Outer layer for the longer half of a watch strap, drawn as worn; 300 a year. It must look like alligator and bear a 50 N pull, sweat and daily bending.

It covers a 2 mm lining, whose middle line starts at a 1.8 mm spring bar and heads 45 degrees down to the wrist. Along that line: 7 mm straight; turns of 30, 30, 30 and 45 degrees at 21 mm radius, with straights of 4.76, 4.76 and 2.1 mm between them; 24.9 mm straight; 38 degrees at 24 mm radius; 10.5 mm straight to the tip. The lining begins 1 mm from the bar's axis.

This layer also has to hold the bar. The lug gap is 22 mm and the buckle's 18. The buckle tongue, 1.5 mm wide and 1.2 deep, passes at a slant through one of eight holes, 5 mm apart, the first 49.5 mm from the bar.

Alligator hide, 1 mm thick, is cut flat as a strip about 135 mm long, then folded, glued and sewn to the lining. At the bar it turns back with a 1 mm inner radius, its own thickness, which clears the 1.8 mm bar. A 6.5 mm tab on the wrist side gives the glue and stitches their hold.

The strip is 21.7 mm wide at the lugs and narrows to 17.7 mm, leaving 0.3 mm in each gap. The tail ends in a rounded point over 10 mm, so it threads easily.

The holes are slots, 3 mm along the strap and 2 mm across. The slanted tongue needs the extra length.

Creases 0.3 mm deep mark the scales. The cross creases lie on the straight stretches. They leave 0.7 mm of leather: even if the hide bore the whole 50 N alone, with a hole in the same section, it would see 50 / (0.7 × 15.7) = 4.5 MPa. Tearing at the holes is to be tested.

The model, in CadQuery:

```python
"""Long hide, drawn from the side: x away from the watch, y to the dial, z across.

The origin is the middle of the watch's back; the spring bar's axis lies at x = 22.75, y = 3.4.
"""

from math import degrees, radians, sin
import cadquery as cq

BAR_Y = 22.75
BAR_Z = 3.4
STRAP_W, BUCKLE_GAP, SLACK = 21.7, 18, 0.3  # its edges are cut square
HIDE_T, LINING_T, TAB = 1, 2, 6.5  # the hide folds back round the bar
DROOP, LEAD, LONG_LEAD, LOOP_R = 45, 10, 7, 21  # each half leaves its bar straight, then curves round the wrist
TAPER_Z = (1, -34)  # between these depths the strap narrows to the buckle
TAIL_TURN, TAIL_L, POINT_L = 38, 10.5, 10
HOLES, WORN_HOLE, HOLE_PITCH, HOLE_L, HOLE_W = 8, 7, 5, 3, 2  # for wrists of 165 to 200
SCALE_TURN, CREASE_W, VEIN_W, CREASE_DEEP = 30, 0.9, 0.45, 0.3  # the hide's scales
CREASE_FLAT = 2.1  # each crease runs straight across on a short flat
LONG_VEINS = [(6.9, -5.9), (7.6, -2.3)]
FOLD_R = (LINING_T + HIDE_T) / 2  # also from the middle of the lining to the middle of the hide
OVER = LINING_T + HIDE_T + 0.02  # the tail lies so far outside the short strap
START = cq.Location((BAR_Y, BAR_Z, 0), (0, 0, 1), -DROOP)


def frame(run, start=START):
    """The end of a run, with x along it and y outward."""
    for move in run:
        if isinstance(move, tuple):
            r, turn = move
            start = start * cq.Location((0, -r, 0), (0, 0, 1), -turn) * cq.Location((0, r, 0))
        else:
            start = start * cq.Location((move, 0, 0))
    return start


def length(run):
    return sum(radians(m[1]) * m[0] if isinstance(m, tuple) else m for m in run)


def stretch(run, a, b):
    """What lies between two lengths along a run."""
    parts = [(m, min(b, length(run[:k + 1])) - max(a, length(run[:k]))) for k, m in enumerate(run)]
    return [(m[0], degrees(part / m[0])) if isinstance(m, tuple) else part for m, part in parts if part > 0]


def outside(run):
    return [(m[0] + FOLD_R, m[1]) if isinstance(m, tuple) else m for m in run]


ROW, LAST_ROW = (LOOP_R, SCALE_TURN), (LOOP_R, 180 - DROOP - 3 * SCALE_TURN)
ROUND_WRIST = [LEAD, *[ROW, CREASE_FLAT] * 3, LAST_ROW]
LONG_FLAT = CREASE_FLAT + (OVER + (LEAD - LONG_LEAD) * sin(radians(DROOP))) / 2 / sin(radians(DROOP + SCALE_TURN))
UNDER_WRIST = [LONG_LEAD, *[ROW, LONG_FLAT] * 2, ROW, CREASE_FLAT, LAST_ROW]
ABOVE, BELOW = [frame(run).toTuple()[0][0] for run in (ROUND_WRIST, UNDER_WRIST)]  # the straight behind the wrist, from its middle
LONG_RUN = [*UNDER_WRIST, BELOW + ABOVE, (LOOP_R + OVER, TAIL_TURN), TAIL_L]
FOLD = [TAB, (FOLD_R, 180)]
HIDE_START = START * cq.Location((TAB, -FOLD_R, 0), (0, 0, 1), 180)
LONG_HIDE = FOLD + outside(LONG_RUN)
NARROW = BUCKLE_GAP - SLACK
HOLE_RUNS = [stretch(LONG_RUN, 0, length(UNDER_WRIST) + BELOW + HOLE_PITCH * (k + 1 - WORN_HOLE)) for k in range(HOLES)]  # from the bar to each hole


def band(start, run, thick, wide, shift=(0, 0)):
    """A run drawn from the side, thick outward and wide across."""
    out, across = shift
    inner, outer = out - thick / 2, out + thick / 2

    def point(moves, y):
        return (frame(moves, start) * cq.Location((0, y, 0))).toTuple()[0][:2]

    def middle(k, y):
        r, turn = run[k]
        return point([*run[:k], (r, turn / 2)], y)

    side = cq.Workplane("XY", origin=(0, 0, across)).moveTo(*point([], outer))
    for k, move in enumerate(run):
        end = point(run[:k + 1], outer)
        side = side.threePointArc(middle(k, outer), end) if isinstance(move, tuple) else side.lineTo(*end)
    side = side.lineTo(*point(run, inner))
    for k, move in reversed(list(enumerate(run))):
        end = point(run[:k], inner)
        side = side.threePointArc(middle(k, inner), end) if isinstance(move, tuple) else side.lineTo(*end)
    return side.close().extrude(wide / 2, both=True)


def creases(run, veins, rows):
    """The creases between scales, each as (from, to, place across, width)."""
    ends = [length(run[:len(FOLD) + 2 * k + 1]) - CREASE_FLAT / 2 for k in range(rows)]
    starts = [length(FOLD) - HIDE_T, *ends]
    return ([(s - CREASE_W / 2, s + CREASE_W / 2, 0, STRAP_W + 1) for s in ends]
            + [(starts[k], s, x, VEIN_W) for k, s in enumerate(ends[:4]) for x in veins[k % 2] if k < 2 or abs(x) < NARROW / 2 - 1])


LONG_CREASES = creases(LONG_HIDE, LONG_VEINS, 5)


def tapered(start, run, thick):
    side = [(-60, NARROW / 2), (TAPER_Z[1], NARROW / 2), (TAPER_Z[0], STRAP_W / 2), (10, STRAP_W / 2)]
    plan = (
        cq.Workplane("YZ")
        .polyline([(y, -z) for y, z in side] + side[::-1])
        .close()
        .extrude(60, both=True)
    )
    return band(start, run, thick, STRAP_W + 1).intersect(plan)


def flat_on(run):
    """A workplane lying on the strap at the end of a run, with x along it."""
    return cq.Workplane(cq.Plane(frame(run) * cq.Location((0, 0, 0), (1, 0, 0), 90)))


def point_waste():
    """What is cut away round the pointed end of the long strap, with its tip at the origin."""
    point_r = (POINT_L**2 + (NARROW / 2) ** 2) / NARROW  # the arcs leave the strap's edges tangentially
    return (
        flat_on(LONG_RUN)
        .moveTo(-POINT_L, -NARROW / 2)
        .radiusArc((0, 0), -point_r)
        .radiusArc((-POINT_L, NARROW / 2), -point_r)
        .lineTo(-POINT_L, STRAP_W / 2)
        .lineTo(POINT_L, STRAP_W / 2)
        .lineTo(POINT_L, -STRAP_W / 2)
        .lineTo(-POINT_L, -STRAP_W / 2)
        .close()
        .extrude(OVER, both=True)
    )


def long_strip(start, run, thick):
    piece = tapered(start, run, thick).cut(point_waste())
    for hole_run in HOLE_RUNS:
        piece = piece.cut(flat_on(hole_run).slot2D(HOLE_L, HOLE_W).extrude(OVER, both=True))
    return piece


result = long_strip(HIDE_START, LONG_HIDE, HIDE_T)
for a, b, x, wide in LONG_CREASES:
    start = frame(stretch(LONG_HIDE, 0, a), HIDE_START)
    result = result.cut(band(start, stretch(LONG_HIDE, a, b), 2 * CREASE_DEEP, wide, (HIDE_T / 2, x)))
```
